A junction box on top of a robot takes in the cables of four servos, two at each entry. This part seals one entry to IP54 and keeps the cables from working loose.

- Box wall: 8 thick, aluminium, with a slot of 26 × 13 with round ends. The slot's centre is the datum, and its long side is level.
- Cables: two of Ø8, side by side, 5.5 to each side of the centre. They are threaded through before their cores are wired.
- It is pushed in from outside by hand and must not slip through into the box.
- Splash water, wiping, halls up to 35 °C.
- 600 a year.

One rubber plug can seal against the wall and both cables together, if it is squeezed. I make it of EPDM and 0.5 larger than the slot all round, 27 × 14 when free. Pushing it in closes its two holes on the cables. The holes are moulded at the cable's own Ø8, so the cables thread through easily first.

The thinnest rubber, beside a hole, is 3 mm. It has to give 0.5, about a sixth. In EPDM of 50 Shore A that presses on the slot's wall with about 0.4 MPa, over 470 mm² some 190 N. Dry rubber grips with nearly all of that, too much for a thumb. Wetted with soapy water, the plug slides in at about 40 N. Between the holes there are 3 mm as well.

The plug is 8 long and fills the wall. A 1 mm chamfer on its inner end starts it in the slot. Outside, a head 2 thick and 2 wider than the slot all round stops it at the wall. The mould parts under this head, so the flash stays off the sealing face.

The model, in OpenSCAD:

```openscad
// Cable seal. At its free size; z runs out along the cables from the slot's centre, and its head lies on the box wall's outer face, at z = 0. RISER is the junction box, RISER_ROOM the room in it.

$fn = 96;
eps = 0.01;

CABLE_D = 8;
CABLE_OFF = 5.5;
RISER = [60, 140, 62];
RISER_ROOM = [44, 124, 49];
SEAL_SLOT = [26, 13];
SEAL_SQUEEZE = 0.5;
SEAL_HEAD = 2;
RISER_WALL = (RISER[0] - RISER_ROOM[0]) / 2;

// The slot, grown by over all round, with its bottom edge chamfered
module slot(over, length, chamfer = 0) {
    r = SEAL_SLOT[1] / 2 + over;
    hull()
        for (side = [-1, 1])
            translate([side * (SEAL_SLOT[0] - SEAL_SLOT[1]) / 2, 0, 0]) {
                translate([0, 0, chamfer])
                    cylinder(h = length - chamfer, r = r);
                if (chamfer > 0)
                    cylinder(h = chamfer, r1 = r - chamfer, r2 = r);
            }
}

difference() {
    union() {
        translate([0, 0, -RISER_WALL])
            slot(SEAL_SQUEEZE, RISER_WALL + SEAL_HEAD / 2, 2 * SEAL_SQUEEZE);
        slot(SEAL_HEAD, SEAL_HEAD);
    }
    for (side = [-1, 1])
        translate([side * CABLE_OFF, 0, -RISER_WALL - eps])
            cylinder(h = RISER_WALL + SEAL_HEAD + 2 * eps, d = CABLE_D);
}
```
